A sliding fork in a small pneumatic shear needs a fixed guide that takes its side force and keeps it from twisting. Measure from the inner face of the plate that carries the guide.
- Carrier plate: 1.5 mm thick, with a 5.0 mm hole. Up to 7.5 mm is free behind it.
- Fork: slot 3.5 mm wide. Its rear face runs 6.0 mm from the plate, and its thickness varies from 4.6 to 5.8 mm.
- The fork arrives from the slot's open end and slides 10 mm.
- A cover plate lies 17 mm from the carrier plate.
- Side load: up to 190 N from the fork when one blade jams. It acts 9.5 mm from the plate for the front blade, 7.5 mm for the rear one. The fork must not twist more than 1°.
- Greased contact, dry room. Quantity: 1,200 a year.

The side load bends a thin neck, so I turn the post from quenched and tempered 42CrMo4 and blacken it. One chucking keeps neck and spigot true to each other.

The neck is 3.44 mm in diameter. In the 3.5 mm slot it has 0.06 mm of play, which allows 0.75° of twist in the thinnest fork. Its groove starts 5.5 mm from the plate and is 6.8 mm wide, so each 8 mm flange stands 0.5 mm from the thickest fork. Bending is worst at the plate, in the 4.56 mm undercut: with the front blade jammed, 190 × 9.5/9.3 mm³ = 194 MPa.

A 4.96 mm spigot centres the post in the plate. It is 1.3 mm long, shorter than the plate is thick, so a nut on the M4 stud behind pulls the 8 mm shoulder down firmly. The stud ends 4.5 mm behind the plate, and the head stops 3.2 mm short of the cover.

CAD program (CadQuery, mm):

```python
"""Guide post. Its body stands on the carrier plate's inner face at z = 0; the fork's fingers run in the groove round its neck."""

import cadquery as cq

M4 = (4, 0.7)
GAP = 17  # from the carrier plate to the cover plate
MOUTH = 0.3  # chamfer on the flanges' edges at the groove
SPIGOT_L = 1.3
UNDERCUT = (0.2, 0.5)  # depth and width, in the spigot under the shoulder
ROD_LEAD = 0.5
FORK_T = 5
FORK_OVER = 0.8  # its faces stay as rolled, and the plate may be so much thicker (EN 10029 class A)
POST_D = 8
POST_HEAD = 1.5
NECK_D, NECK_PLAY = 3.44, 0.5  # each flange stands so far from the thickest fork, whose rear face stays 6 from the plate
POST_SPIGOT_D = 4.96
POST_LEAD = 0.2
STUD_L, STUD_RELIEF = 6, (3, 1.3)  # M4, from the plate's inner face
POST_L = (GAP - FORK_T) / 2 - NECK_PLAY
NECK_L = FORK_T + FORK_OVER + 2 * NECK_PLAY

POST_TOP = POST_L + NECK_L + POST_HEAD
POST_OUTSIDE = [
    # stud and its relief
    (M4[0] / 2 - ROD_LEAD, -STUD_L),
    (M4[0] / 2, ROD_LEAD - STUD_L),
    (M4[0] / 2, -SPIGOT_L - STUD_RELIEF[1]),
    (STUD_RELIEF[0] / 2, -SPIGOT_L - STUD_RELIEF[1]),
    (STUD_RELIEF[0] / 2, -SPIGOT_L),
    # spigot and its undercut
    (POST_SPIGOT_D / 2 - POST_LEAD, -SPIGOT_L),
    (POST_SPIGOT_D / 2, POST_LEAD - SPIGOT_L),
    (POST_SPIGOT_D / 2, -UNDERCUT[1]),
    (POST_SPIGOT_D / 2 - UNDERCUT[0], -UNDERCUT[1]),
    (POST_SPIGOT_D / 2 - UNDERCUT[0], 0),
    # body, neck and head
    (POST_D / 2, 0),
    (POST_D / 2, POST_L - MOUTH),
    (POST_D / 2 - MOUTH, POST_L),
    (NECK_D / 2, POST_L),
    (NECK_D / 2, POST_L + NECK_L),
    (POST_D / 2 - MOUTH, POST_L + NECK_L),
    (POST_D / 2, POST_L + NECK_L + MOUTH),
    (POST_D / 2, POST_TOP),
]

post = (
    cq.Workplane("XZ")
    .polyline([(0, -STUD_L), *POST_OUTSIDE, (0, POST_TOP)])
    .close()
    .revolve(360, (0, 0), (0, 1))
)

result = post
```
